Two thin axles in a toy's gear drives need bearings at both ends: four to a toy, 400,000 a year. One design should serve all four places.

- Axle: steel, 2.0 mm, about 2,900 rpm in both directions.
- Two places are split saddles in ABS, 4.0 mm across and about 2.2 mm long, that close round the bearing.
- The other two are round ABS seats, 3.92 mm across and 2.3 mm deep, where the bearing must stay by itself.
- At every place a rotating hub, 5.0 to 5.6 mm across, faces the seat from 0.7 mm away. The bearing takes its thrust and leaves 0.2 mm of play.
- Thrust reaches 6 N in motion, and 56 N at standstill when a cat strikes the toy.

ABS is a poor bearing for a fast steel axle, so the bush is acetal, which slides well on steel with little or no grease.

A body 4.0 mm across fits the saddles and presses into the 3.92 mm seats. Pressing can close the bore by up to 0.08 mm. I therefore make it 2.2 mm, which leaves the axle at least 0.12 mm. The body is 2.0 mm long, short enough for both kinds of seat, and its end is chamfered to enter them.

The flange is 0.5 mm thick and leaves the 0.2 mm of play asked for. At 5.6 mm across it covers the largest hub. Spread over roughly 17 mm² of it, 56 N is a little over 3 MPa.

The mould parts at the flange, and the gate sits on its edge, clear of bore and thrust face.

CAD program (build123d, mm):

```python
"""Axle bush. Its flange stands on z = 0 and takes the thrust of a wheel's hub."""

import math
from build123d import *

DRAFT = 0.6  # degrees, the default of boss(); no face of this bush uses it
AXLE_BORE = 2.2
BUSH_D = 4.0
BUSH_L = 2.0
BUSH_FLANGE_D = 5.6
BUSH_FLANGE_T = 0.5


def tan(angle):
    return math.tan(math.radians(angle))


def boss(d, root, tip, mode=Mode.ADD, draft=DRAFT):
    """A round feature along z, d across at its root and drafted toward its tip."""
    radii = (d / 2, d / 2 - abs(tip - root) * tan(draft))
    with Locations((0, 0, (root + tip) / 2)):
        Cone(*(radii if tip > root else radii[::-1]), abs(tip - root), mode=mode)


def plain(d, z0, z1, mode=Mode.ADD):
    """A pin, a pin hole or a low round step, without draft."""
    with Locations((0, 0, (z0 + z1) / 2)):
        Cylinder(d / 2, abs(z1 - z0), mode=mode)


def lead_in(d, z, way):
    """Chamfer at the mouth of a bore; way is +1 if the mouth looks up."""
    boss(d + 0.6, z, z - 0.4 * way, Mode.SUBTRACT, 45)


def peg(d, root, tip):
    """A pin with a chamfered end."""
    way = math.copysign(0.3, tip - root)
    plain(d, root, tip - way)
    boss(d, tip - way, tip, draft=45)


with BuildPart() as bush:
    plain(BUSH_FLANGE_D, 0, BUSH_FLANGE_T)
    peg(BUSH_D, 0, -BUSH_L)
    plain(AXLE_BORE, -BUSH_L, BUSH_FLANGE_T, Mode.SUBTRACT)
    lead_in(AXLE_BORE, BUSH_FLANGE_T, 1)

result = bush.part
```
